- Joins a servo motor's stator housing to its encoder cover; carries rear bearing and holding brake. 30,000 a year.
- Datum: shaft axis and front joint face; distances run rearward.
- Front: stator housing bore 74 mm, O-ring 71 x 1.5, four M3 threads at (21.2, 35.2) and quarter turns.
- Brake: 68 mm across, its body 21 mm long, seated at 23.2 mm; three M3 x 30 screws through it at radius 31, evenly from 75 degrees.
- Bearing: 35 x 11 mm, from 26.5 mm; retainer 50 mm across, three M3 screws from the rear at radius 21.5, evenly from 15 degrees.
- Rear joint at 39.6 mm: cover bore 64 mm, the cover's O-ring 64 x 1.5 pressing on the joint face, M3 screws at (13.6, 35.2) and quarter turns; encoder carrier 50 mm, three M2 screws at radius 21.5, evenly from 75 degrees.
- On top, 7.5 mm to one side at 13 mm, brake leads loop under a lid with an O-ring 10 x 1 and two M2 screws 20 mm apart. An earth lug needs an M3 screw.
- Loads: 156 N radial and 232 N axial at the bearing; 3.3 N m from the brake.
- Outside: washdown. M6 screw heads, 10 mm across, and their 11 mm washers must pass the corners, 45 mm from the axis.

Ribs, posts, a side opening and 30,000 a year point to die-cast A380, with one slide for the lead well. Casting alone won't align a bearing, so the seats are turned.

The 73.97 mm spigot, the 68.2 mm brake bore and the 35 mm bearing bore all open to the front, so one chucking can cut them on a common axis. A groove in the spigot leaves 1.15 mm for the 1.5 mm O-ring, a squeeze of 23 %.

The brake stands on three posts deep beside the wall, where a drill and tap reach badly. Their holes are cored at 2.9 mm with 1 degree of draft, and the screws roll their own threads over 9 mm. The earth screw does the same on its own boss.

Deep channels outside leave 5 mm ears for the front joint's screws, whose heads then lie within the body. The corners are cut back for the M6 heads. At the rear, a 63.94 mm spigot centres the cover and a 50.2 mm recess inside it centres the carrier.

The part in build123d (millimetres):

```python
"""Brake housing.

z runs forward along the shaft from the motor's mounting face, so the front joint face lies at z = -89 and the rear one at z = -128.6.
y points up to the lid; seen from the front, x points right."""

from functools import cache
from math import cos, radians, sin, sqrt, tan
from build123d import *

FRAME = 80
SEAM_Z, COVER_Z = -89, -128.6
NOTCH, DIAGONAL, CORNER_R, NOTCH_R = 26, 39.5, 3, 1.2  # corner reliefs for M6 mounting screws with ISO 7092 washers of 11
CHANNEL_X, CHANNEL_FLOOR, CHANNEL_START, CHANNEL_R, CHANNEL_EDGE_R = 18.6, 31.6, 27.6, 3.5, 2.4
EAR_T = 5
BODY_DRAFT = 0.55
BRAKE_DRAFT = 0.8
RIB_DRAFT = 3
STOCK = 0.4
FLANGE_STOCK = 0.8
LEAD_IN = 0.5
HOUSING_SCREW, COVER_SCREW = (21.2, 35.2), (13.6, 35.2)
SPIGOT_L, SPIGOT_FIT = 7, 0.03
CORD_GROOVE_W = 2
CORD_GROOVE_H = 1.15
COVER_SPIGOT_D, COVER_SPIGOT_L = 64, 2.4
LOBE_POCKET = [(36.3, 22.9, 1.6), (28, 22.9, 1.6), (36.3, 9.5, 1.6)]  # cores out the body's full corners
LID_X, LID_Z, LID_Y = -7.5, -102, 43.8
LID_BOSS = (13.3, 8.7, 8.4, 2.6)
LID_SCREWS = 20
WELL_D = 10
WELL_SEAL_D = 13
WELL_SEAL_H = 0.8
REAR_BEARING, REAR_BEARING_Z = (15, 35, 11, 21.4), -115.5
SEAT_H7 = 0.012
RETAINER_D = 50
RETAINER_NIP = 0.2
REAR_SCREW_R, REAR_WALL_Z, RETAINER_HEAD_D, RETAINER_HEAD_DEPTH = 21.5, -125.6, 6.2, 1.9
STATOR_D = 74
BRAKE_D = 68
BRAKE_SEAT_Z = -112.2
BRAKE_BODY_L = 21
BRAKE_FIT = 0.2
BRAKE_SCREW_R = 31
POST_ANGLE = 75
SPACER_ANGLE = 15
EARTH_R = 29
EARTH_ANGLE = 135
EARTH_Z = -116.4
LUG_T = 0.6
WASHER_T = 0.4
BRAKE_ROOM_R = 33.8
BRAKE_SCREW_L, EARTH_SCREW_L = 30, 8
CORED_D, CORED_DRAFT, CORED_SPARE = 2.9, 1, 0.8
ENCODER_D = 50
THREADS = {2: (0.4, 2.4), 3: (0.5, 3.4), 6: (1.0, 6.6)}
REAR_SHOULDER_Z, REAR_HUB_Z = REAR_BEARING_Z - REAR_BEARING[2], REAR_BEARING_Z - RETAINER_NIP
SPIGOT_Z = SEAM_Z + SPIGOT_L
CORD_Z = SEAM_Z + 3
POLE_Z = BRAKE_SEAT_Z + BRAKE_BODY_L


def lean(angle):
    return tan(radians(angle))


def polar(r, angle):
    return r * cos(radians(angle)), r * sin(radians(angle))


def turned(point, angle):
    c, s = polar(1, angle)
    return point[0] * c - point[1] * s, point[0] * s + point[1] * c, *point[2:]


def pinwheel(point):
    return [turned(point, 90 * k) for k in range(4)]


def three(r, angle):
    return [polar(r, angle + 120 * k) for k in range(3)]


def on_top(x, y, z):
    """The plane of a fitting: its z points up, its y to the rear."""
    return Plane((x, y, z), x_dir=(1, 0, 0), z_dir=(0, 1, 0))


LID_SEAT = on_top(LID_X, LID_Y, LID_Z)
LID_SCREW_AT = [(-LID_SCREWS / 2, 0), (LID_SCREWS / 2, 0)]
POSTS_AT = three(BRAKE_SCREW_R, POST_ANGLE)
RETAINER_SCREW_AT, ENCODER_SCREW_AT = three(REAR_SCREW_R, SPACER_ANGLE), three(REAR_SCREW_R, POST_ANGLE)
EARTH_AT = polar(EARTH_R, EARTH_ANGLE)
HOUSING_TAPS = pinwheel(HOUSING_SCREW), 3, 8.5
COVER_TAPS = pinwheel(COVER_SCREW), 3, 8
ENCODER_TAPS = ENCODER_SCREW_AT, 2, 5.6
LID_TAPS = LID_SCREW_AT, 2, 5.5


def outline(points, plane=Plane.XY):
    """A closed outline through (x, y) or (x, y, corner radius)."""
    with BuildSketch(plane) as sketch:
        Polygon(*[p[:2] for p in points], align=None)
        for x, y, r in [p for p in points if len(p) == 3]:
            fillet(sketch.vertices().sort_by_distance((x, y, 0))[0], r)
    return sketch.sketch


def half_section(points):
    """An outline through (r, z), to be revolved."""
    return outline(points, Plane.XZ)


def rounded(size, r, grow=0, at=(0, 0)):
    with BuildSketch() as sketch:
        with Locations(at):
            RectangleRounded(size[0] + 2 * grow, size[1] + 2 * grow, r + grow)
    return sketch.sketch


def disc(d, at=(0, 0)):
    with BuildSketch() as sketch:
        with Locations(at):
            Circle(d / 2)
    return sketch.sketch


def drafted(sketch, z, height, angle, plane=Plane.XY):
    """The sketch raised from z (sunk, if height is negative), its walls leaning in by angle."""
    with BuildPart() as feature:
        extrude(sketch, abs(height), dir=(0, 0, 1))
        draft(feature.faces().sort_by(Axis.Z)[1:-1], Plane.XY, angle)
        if height < 0:
            mirror(about=Plane.XY, mode=Mode.REPLACE)
    return plane.offset(z) * feature.part


def drill_depth(d, depth):
    return depth + 2 * THREADS[d][0]


def tapped(taps, z, way=-1, plane=Plane.XY):
    """Cuts blind tapped holes from the face at z."""
    places, d, depth = taps
    for size, length in ((d, depth), (d - THREADS[d][0], drill_depth(d, depth))):
        bored(places, size, z, way * length, plane)


def bored(places, d, z, length, plane=Plane.XY):
    """Cuts plain holes from the face at z."""
    with BuildSketch(plane.offset(z)) as sketch:
        with Locations(*places):
            Circle(d / 2)
    extrude(sketch.sketch, length, mode=Mode.SUBTRACT)


def ring(outside, bore, height):
    with BuildPart() as piece:
        with BuildSketch():
            Circle(outside / 2)
            Circle(bore / 2, mode=Mode.SUBTRACT)
        extrude(amount=height)
    return piece.part


def body_outline(inset, channels=False):
    """The body's section, inset by the draft from the 80 mm square of the motor's mounting flange."""
    side, notch, diagonal = FRAME / 2 - inset, NOTCH - inset, (DIAGONAL - inset) * sqrt(2)
    corner = [(side, notch, CORNER_R - inset), (diagonal - notch, notch, NOTCH_R + inset)]
    if channels:
        start, wall = CHANNEL_START - inset, CHANNEL_X - inset
        corner += [(start, diagonal - start, 2), (wall, CHANNEL_FLOOR - inset, CHANNEL_R + inset), (wall, side, CHANNEL_EDGE_R + 0.4 - inset)]
    else:
        corner += [(notch, diagonal - notch, NOTCH_R + inset), (notch, side, CORNER_R - inset)]
    return outline([turned(p, 90 * k) for k in range(4) for p in corner])


def inset_at(z):
    """What the draft has taken off each side of the brake housing at z."""
    return -SEAM_Z * lean(BODY_DRAFT) + (SEAM_Z - z) * lean(BRAKE_DRAFT)


def lozenge(tip, flat, depth, nose):
    """The eight-sided outline of the lid and its boss."""
    quarter = [(tip, nose, 2), (flat, depth, 1.5)]
    half = quarter + [(-x, y, r) for x, y, r in reversed(quarter)]
    return outline(half + [(-x, -y, r) for x, y, r in half])


def bore_out(profile):
    """Cuts away what lies between a turned profile and the axis."""
    revolve(half_section([(0, profile[0][1]), *profile, (0, profile[-1][1])]), Axis.Z, mode=Mode.SUBTRACT)


def turn_off(profile, beyond):
    """Cuts away what lies outside a turned profile, and from its start on to z = beyond."""
    revolve(half_section([(profile[0][0], beyond), *profile, (FRAME, profile[-1][1]), (FRAME, beyond)]), Axis.Z, mode=Mode.SUBTRACT)


def face_off(z, way, plane=Plane.XY, size=(2 * FRAME, 2 * FRAME)):
    extrude(plane.offset(z) * rounded(size, 1), way, mode=Mode.SUBTRACT)


@cache
def brake_room():
    """What the die's core leaves hollow, round the rear bearing's hub, the brake's posts and the earth boss."""
    front, top = SPIGOT_Z + STOCK, REAR_HUB_Z + STOCK
    seat, hub = REAR_BEARING[1] / 2 - STOCK, REAR_BEARING[1] / 2 + 3
    with BuildPart() as room:
        revolve(half_section([
            (0, front), (BRAKE_ROOM_R, front), (BRAKE_ROOM_R - 1.15, REAR_WALL_Z, 1.5), (hub + 0.6, REAR_WALL_Z, 1.5), (hub, top), (seat, top),
            (seat - 0.6, REAR_SHOULDER_Z + STOCK), (seat - 3, REAR_SHOULDER_Z + STOCK), (seat - 3.3, COVER_Z - STOCK), (0, COVER_Z - STOCK)]), Axis.Z)
        root = REAR_WALL_Z - 0.5
        with PolarLocations(0, 6, SPACER_ANGLE):
            add(drafted(rounded((15, 3.6), 1, at=(26.5, 0)), root, top - 1.5 - root, RIB_DRAFT), mode=Mode.SUBTRACT)
            add(drafted(disc(7, (REAR_SCREW_R + 0.3, 0)), root, top - root, RIB_DRAFT), mode=Mode.SUBTRACT)
        with PolarLocations(0, 3, POST_ANGLE):
            add(drafted(rounded((13, 7.4), 3.2, at=(BRAKE_SCREW_R + 2.6, 0)), root, BRAKE_SEAT_Z + STOCK - root, RIB_DRAFT), mode=Mode.SUBTRACT)
        with PolarLocations(EARTH_R + 2.5, 1, EARTH_ANGLE):
            add(drafted(rounded((12, 7), 3.2), root, EARTH_Z - root, RIB_DRAFT), mode=Mode.SUBTRACT)
        # Core pins for the thread-rolling screws
        for places, mouth, tip in ((POSTS_AT, BRAKE_SEAT_Z + STOCK, POLE_Z - BRAKE_SCREW_L), ([EARTH_AT], EARTH_Z, EARTH_Z + LUG_T + WASHER_T - EARTH_SCREW_L)):
            with Locations(*places):
                add(drafted(disc(CORED_D), mouth, tip - CORED_SPARE - mouth, CORED_DRAFT))
    return room.part


def lead_well():
    r, depth = WELL_D / 2, 15
    with BuildPart() as well:
        revolve(half_section([(0, 1), (r + 1.4, 1), (r + 0.2, -0.2), (r + 0.2 - depth * lean(RIB_DRAFT), -depth), (0, -depth)]), Axis.Z)
    return LID_SEAT * well.part


@cache
def brake_casting():
    front, ear, rear = SEAM_Z + FLANGE_STOCK, SEAM_Z - EAR_T, COVER_Z - STOCK
    spigot, plateau, seat = STATOR_D / 2 + STOCK, COVER_SPIGOT_D / 2 + STOCK, ENCODER_D / 2 - STOCK
    with BuildPart() as casting:
        add(drafted(body_outline(inset_at(front)), front, ear - front, BRAKE_DRAFT))
        add(drafted(body_outline(inset_at(ear), channels=True), ear, rear - ear, BRAKE_DRAFT))
        revolve(half_section([(0, front), (spigot + 0.25, front), (spigot, SPIGOT_Z + STOCK), (0, SPIGOT_Z + STOCK)]), Axis.Z)
        revolve(half_section([(seat - 0.3, rear), (plateau + 0.2, rear), (plateau, COVER_Z - COVER_SPIGOT_L), (seat, COVER_Z - COVER_SPIGOT_L)]), Axis.Z)
        # Boss of the lid, with the well for the brake leads
        add(drafted(lozenge(*[s + 0.2 for s in LID_BOSS]), -5.6, 5.6 + STOCK, 2.2, LID_SEAT))
        add(lead_well(), mode=Mode.SUBTRACT)
        with PolarLocations(0, 4):
            add(drafted(outline(LOBE_POCKET), rear, SEAM_Z - 3 - rear, 1.2), mode=Mode.SUBTRACT)
        add(brake_room(), mode=Mode.SUBTRACT)
    return casting.part


def spigot_profile():
    r = (STATOR_D - SPIGOT_FIT) / 2
    return [(r - LEAD_IN, SPIGOT_Z), (r, SPIGOT_Z - LEAD_IN), (r, SEAM_Z)]


def brake_seat_profile():
    pilot, step, r = (BRAKE_D + BRAKE_FIT) / 2, RETAINER_D / 2 + 0.2, (REAR_BEARING[1] + SEAT_H7) / 2
    return [(pilot, SPIGOT_Z), (pilot, BRAKE_SEAT_Z), (step, BRAKE_SEAT_Z), (step, REAR_HUB_Z), (r + LEAD_IN, REAR_HUB_Z),
            (r, REAR_HUB_Z - LEAD_IN), (r, REAR_SHOULDER_Z), (r - 4.5, REAR_SHOULDER_Z)]


def cover_spigot_profile():
    r, tip = (COVER_SPIGOT_D - 2 * SPIGOT_FIT) / 2, COVER_Z - COVER_SPIGOT_L
    return [(r - LEAD_IN, tip), (r, tip + LEAD_IN), (r, COVER_Z)]


def carrier_seat_profile():
    r, tip = ENCODER_D / 2 + 0.1, COVER_Z - COVER_SPIGOT_L
    return [(r + LEAD_IN, tip), (r, tip + LEAD_IN), (r, COVER_Z), (r - 12.5, COVER_Z)]


with BuildPart() as housing:
    add(brake_casting())
    face_off(SPIGOT_Z, 1)
    turn_off(spigot_profile(), SPIGOT_Z + 1)
    turn_off(cover_spigot_profile(), COVER_Z - COVER_SPIGOT_L - 1)
    with Locations((0, 0, CORD_Z - CORD_GROOVE_W / 2)):
        add(ring(STATOR_D + 1, STATOR_D - 2 * CORD_GROOVE_H, CORD_GROOVE_W), mode=Mode.SUBTRACT)
    bore_out(brake_seat_profile())
    bore_out(carrier_seat_profile())
    face_off(0, 1, LID_SEAT, (32, 22))
    bored([(0, 0)], WELL_SEAL_D, 0, -WELL_SEAL_H, LID_SEAT)
    bored(HOUSING_TAPS[0], THREADS[3][1], SEAM_Z, -EAR_T)
    tapped(COVER_TAPS, COVER_Z, 1)
    tapped(ENCODER_TAPS, COVER_Z, 1)
    bored(RETAINER_SCREW_AT, THREADS[3][1], COVER_Z, REAR_HUB_Z - COVER_Z)
    bored(RETAINER_SCREW_AT, RETAINER_HEAD_D, COVER_Z, RETAINER_HEAD_DEPTH)
    tapped(LID_TAPS, 0, plane=LID_SEAT)

result = housing.part
```
